In a small quadcopter, a battery pack slides from the rear into a bay and must be held there by this pad alone. The pad hangs under a plastic deck 8 mm long, 18 mm wide and 1.6 mm thick, which has a round-ended slot of 6 x 2.2 mm across its middle and a circuit board 3 mm above its top; the bay's floor lies 15.8 mm below the deck's underside. Packs weigh up to 30 g, are 12 to 13 mm thick and up to 17.5 mm wide, and must resist 3 N along the bay yet still go in and out by hand, many times over.

The gap between pack and deck runs from 2.8 to 3.8 mm, so the pad has to be springy over a full millimetre. Silicone of 40 Shore A, pressed in a mould, does that and grips well. Two ribs, 2.6 mm wide and 12.4 mm apart, reach 4.4 mm below the deck. They are squeezed by 0.6 mm on the thinnest pack and 1.6 mm on the thickest. At the middle size, about 28 mm² of rib strained by a quarter gives roughly 12 N. The thinnest pack should hold about 5 N, still to be tested.

The rear ramp is 2.5 mm long and starts above the thickest pack, so an entering pack wedges the ribs up instead of butting against them. The front ramp is only 0.9 mm.

A stud fills the deck's slot. Its tapered head, 0.5 mm larger all round, buttons through and needs no glue. The head is soft enough to strip out of the mould.

The model, in FreeCAD:

```python
"""Pack pad. Lies against the deck at z = 0: a base with two ramped ribs below and a barbed stud above."""

import math
import FreeCAD as App
import Part
from FreeCAD import Vector

PACK_T = 12.5
CRADLE_T = 1.2
DECK_Z = 17
DECK_T = 1.6
PAD_SQUEEZE, PAD_L, PAD_BASE_T = 1.1, 7.8, 0.8
PAD_H = DECK_Z - (CRADLE_T + PACK_T - PAD_SQUEEZE)
PAD_RIB_W, PAD_RIB_PITCH, PAD_RAMP_H, PAD_RAMPS = 2.6, 12.4, 1.8, (0.9, 2.5)  # length of the front ramp and of the rear one
STUD, STUD_BARB, STUD_HEAD_H = (6, 2.2), 0.5, 0.9  # buttons into a slot of the deck

pad_w = PAD_RIB_PITCH + PAD_RIB_W
base = Part.makeBox(PAD_L, pad_w, PAD_BASE_T, Vector(-PAD_L / 2, -pad_w / 2, -PAD_BASE_T))

end, (front, rear) = PAD_L / 2, PAD_RAMPS
profile = [(-end, 0), (-end, PAD_RAMP_H - PAD_H), (front - end, -PAD_H), (end - rear, -PAD_H), (end, PAD_RAMP_H - PAD_H), (end, 0), (-end, 0)]
rib = Part.Face(Part.makePolygon([Vector(x, -PAD_RIB_W / 2, z) for x, z in profile])).extrude(Vector(0, PAD_RIB_W, 0))
rib = rib.makeFillet(0.8, [e for e in rib.Edges if e.CenterOfMass.z < -PAD_H + 0.01 and abs(e.Length - PAD_RIB_W) < 0.01])
ribs = [rib.translated(Vector(0, y, 0)) for y in (-PAD_RIB_PITCH / 2, PAD_RIB_PITCH / 2)]

# The stud is a slot along y
r = STUD[1] / 2
c = STUD[0] / 2 - r  # centre of the round ends
stud = Part.Face(Part.Wire([
    Part.LineSegment(Vector(r, -c, 0), Vector(r, c, 0)).toShape(),
    Part.Arc(Vector(r, c, 0), Vector(0, c + r, 0), Vector(-r, c, 0)).toShape(),
    Part.LineSegment(Vector(-r, c, 0), Vector(-r, -c, 0)).toShape(),
    Part.Arc(Vector(-r, -c, 0), Vector(0, -c - r, 0), Vector(r, -c, 0)).toShape(),
])).extrude(Vector(0, 0, DECK_T))

# Its head tapers by 35 degrees: a straight middle between two half cones
r_low = r + STUD_BARB
r_top = r_low - STUD_HEAD_H * math.tan(math.radians(35))
top = DECK_T + STUD_HEAD_H
middle = Part.Face(Part.makePolygon([
    Vector(-r_low, -c, DECK_T),
    Vector(r_low, -c, DECK_T),
    Vector(r_top, -c, top),
    Vector(-r_top, -c, top),
    Vector(-r_low, -c, DECK_T),
])).extrude(Vector(0, 2 * c, 0))
cone = Part.makeCone(r_low, r_top, STUD_HEAD_H, Vector(0, c, DECK_T), Vector(0, 0, 1), 180)
head = middle.multiFuse([cone, cone.rotated(Vector(0, 0, 0), Vector(0, 0, 1), 180)]).removeSplitter()

result = base.multiFuse(ribs + [stud, head]).removeSplitter()
Part.show(result)
```
